Students should see a linear guide running inside its bed while fingers stay out, so each of the bed's two side walls needs a clear cover, 800 a year, for dry indoor use. Taking the middle of the opening, level with the wall's top edge, as datum, the opening is 100 mm long and 27 mm deep and open at the top, with M3 threads in the 4 mm wall at 55 mm to each side and 7.5 mm down. A slider's wing passes 3 mm above that edge and reaches 7.5 mm out from the wall, and the cover carries no load beyond a hand's push. The covers close the bed's sides only: it is open above, so the axis runs inside the machine's guard.

Polycarbonate suits a guard that must be clear and may be knocked. A flat pane routed from 2 mm sheet needs no tooling of its own.

It is 120 × 30 mm, so it overlaps the opening by 10 mm at each end and 3 mm below. Its upper edge lies level with the wall's, which leaves the wing its 3 mm. The two 3.4 mm holes sit 5 mm outside the opening's ends, over solid wall. An M3 × 6 button screw passes the pane and fills the 4 mm of thread behind it. Pane and head together stand under 4 mm out, well inside the wing's reach. The screws go in dry, because thread locker can crack polycarbonate. The corners are rounded to 2 mm.

The model, in build123d:

```python
"""Side window. The origin is the middle of its back, 15 mm below the brief's datum; x runs along the wall, y up and z out of it."""

from dataclasses import dataclass
from build123d import *

PANE_T = 2
BASE_H = 62
SIDE_PANE_L, SIDE_PANE_H, SIDE_PANE_PITCH, SIDE_SCREW_Z = 120, 30, 110, 54.5
PANE_R = 2
PITCH = {2: 0.4, 3: 0.5, 4: 0.7, 5: 0.8, 6: 1}
CLEARANCE = {2: 2.4, 3: 3.4, 4: 4.5, 5: 5.5, 6: 6.6}
REAM_STOCK = 0.2
EDGE = 0.3
DOWN = (0, 0, -1)


@dataclass(frozen=True)
class Holes:
    """Like holes in one face. depth: of the thread or reamed length, or the wall if they go through. sink: counterbore, across and deep."""

    name: str
    mouths: list
    into: tuple
    d: float
    depth: float
    kind: str = "drill"
    through: bool = True
    sink: tuple = (0, 0)

    @property
    def drill_d(self):
        return {"tap": round(self.d - PITCH.get(self.d, 0), 1), "ream": round(self.d) - REAM_STOCK, "drill": self.d}[self.kind]

    @property
    def drill_depth(self):
        return self.depth + (0 if self.through else 3 * PITCH[self.d] if self.kind == "tap" else 1)

    def section(self):
        """Half the section, as radius and depth."""
        r, (sink_d, sink_depth) = self.d / 2, self.sink
        if sink_d:
            mouth = [(sink_d / 2, 0), (sink_d / 2, sink_depth), (r, sink_depth)]
        else:
            mouth = [(r, 0)] if self.kind == "drill" else [(r + EDGE, 0), (r, EDGE)]
        core = self.drill_d / 2
        end = [(0, self.depth)] if self.through else [(core, self.depth), (core, self.drill_depth), (0, self.drill_depth + 0.6 * core)]
        return [(0, 0), *mouth, (r, self.depth), *end]

    def seats(self, place=Location(), lift=0):
        """Where the screws' heads bear once the piece stands at place, each with z out of its hole."""
        way = Vector(self.into)
        return [place * Location(Plane(Vector(p) + way * (self.sink[1] - lift), z_dir=-way)) for p in self.mouths]

    def threads(self):
        return [thread(self.d, p, tuple(Vector(p) + Vector(self.into) * self.depth)) for p in self.mouths]


def clear(name, mouths, into, screw, wall, sink=(0, 0)):
    return Holes(name, mouths, into, CLEARANCE[screw], wall, sink=sink)


def thread(d, start, end, male=False, pitch=None):
    return {"male": male, "d": d, "pitch": pitch or PITCH[d], "from": list(start), "to": list(end)}


def pair(pitch, middle=0):
    return (middle - pitch / 2, middle + pitch / 2)


def outline(corners):
    """A face through corners (u, v) or (u, v, radius)."""
    with BuildSketch() as face:
        with BuildLine():
            Polyline([c[:2] for c in corners], close=True)
        make_face()
        for r in {c[2] for c in corners if len(c) > 2 and c[2]}:
            spots = [Vector(c[:2]) for c in corners if len(c) > 2 and c[2] == r]
            fillet([v for v in face.vertices() if any((Vector(v) - s).length < 1e-4 for s in spots)], r)
    return face.sketch


def turned(section):
    """A solid of revolution about z through (radius, z)."""
    with BuildPart() as solid:
        revolve(Plane.XZ * outline(section), Axis.Z)
    return solid.part


def drill(*groups):
    """Cuts the holes in the piece that is being built."""
    for holes in groups:
        tool = turned(holes.section())
        with Locations(*(Plane(p, z_dir=holes.into) for p in holes.mouths)):
            add(tool, mode=Mode.SUBTRACT)


SIDE_PANE_HOLES = clear("screws", [(x, SIDE_SCREW_Z - BASE_H + SIDE_PANE_H / 2, PANE_T) for x in pair(SIDE_PANE_PITCH)], DOWN, 3, PANE_T)
length = SIDE_PANE_L
width = SIDE_PANE_H
holes = SIDE_PANE_HOLES

with BuildPart() as window:
    with BuildSketch():
        RectangleRounded(length, width, PANE_R)
    extrude(amount=PANE_T)
    drill(holes)

result = window.part
```
